A coiled air hose, 14 mm thick, comes down to a lift arm's control head and settles in turns of 84 to 112 mm radius. It needs something on the head's roof to lie on.

A 12 mm stud passes down through the roof's centre, and a 28 mm collar on it clamps your part down. Angles start at the hose's connector, whose two M3 threads are at 107 and 117 mm radius. At 180° a P-clip holds the hose at 96 mm radius, with an M5 screw at 82 mm. It may be pulled up with 50 N.

Keep clear of a 6 mm stop pin at 35 mm radius, 155°, and of the 10 mm holes for four tubes, at 34 mm (−30°), 43 mm (25°), 40 mm (46°) and 36 mm (−59°). Dust and wash water should fall through. 60 a year.

Four arms in a cross hold the coil and let water and dust through. They also pass between the tubes and the stop pin: at 155° the pin's centre is 14.8 mm off the nearest arm's centre line, and the arm takes 10 mm of that.

The P-clip's pull sets the thickness. Fifty newtons at 96 mm act 74 mm outside the 44 mm hub. An arm 20 mm wide and 3.04 mm thick has 30.8 mm³, so it sees 120 MPa. Sheet of 1.9 mm would see about 300 MPa and bend for good.

One flat laser cutting in S235 does it, deburred so that the hose isn't chafed, and painted. Three arms reach 100 mm; the fourth reaches 122 mm to carry the connector on two 3.4 mm holes. The clip's M5 thread is tapped in the opposite arm, so no loose nut is needed underneath. The centre hole is 12.3 mm.

CAD program (CadQuery, mm):

```python
"""Coil tray."""

import cadquery as cq

GAUGE_11 = 3.04
CLEAR = {3: 3.4, 4: 4.5, 5: 5.5, 6: 6.6, 8: 9, 10: 11, 12: 13.5, 16: 17.5, 20: 22}  # ISO 273 medium
TRAY_T = GAUGE_11
TRAY_R = 100
TRAY_ARM_W = 20
TRAY_HUB_D = 44
CONNECTOR_R = 112
CONNECTOR_SCREW = 5
HOSE_CLIP_R = 96
HOSE_CLIP_SCREW = 14

hub = cq.Workplane("XY").circle(TRAY_HUB_D / 2).extrude(TRAY_T)
cross_arm = cq.Workplane("XY").slot2D(2 * TRAY_R, TRAY_ARM_W, 90).extrude(TRAY_T)
long_arm = (
    cq.Workplane("XY")
    .center((CONNECTOR_R + TRAY_ARM_W / 2 - TRAY_R) / 2, 0)
    .slot2D(TRAY_R + CONNECTOR_R + TRAY_ARM_W / 2, TRAY_ARM_W)
    .extrude(TRAY_T)
)

tray = (
    hub.union(cross_arm)
    .union(long_arm)
    .faces(">Z")
    .workplane(origin=(0, 0, 0))
    .hole(12.3)
    .pushPoints([(CONNECTOR_R + s * CONNECTOR_SCREW, 0) for s in (-1, 1)])
    .hole(CLEAR[3])
    .pushPoints([(HOSE_CLIP_SCREW - HOSE_CLIP_R, 0)])
    .hole(5)
)

result = tray
```
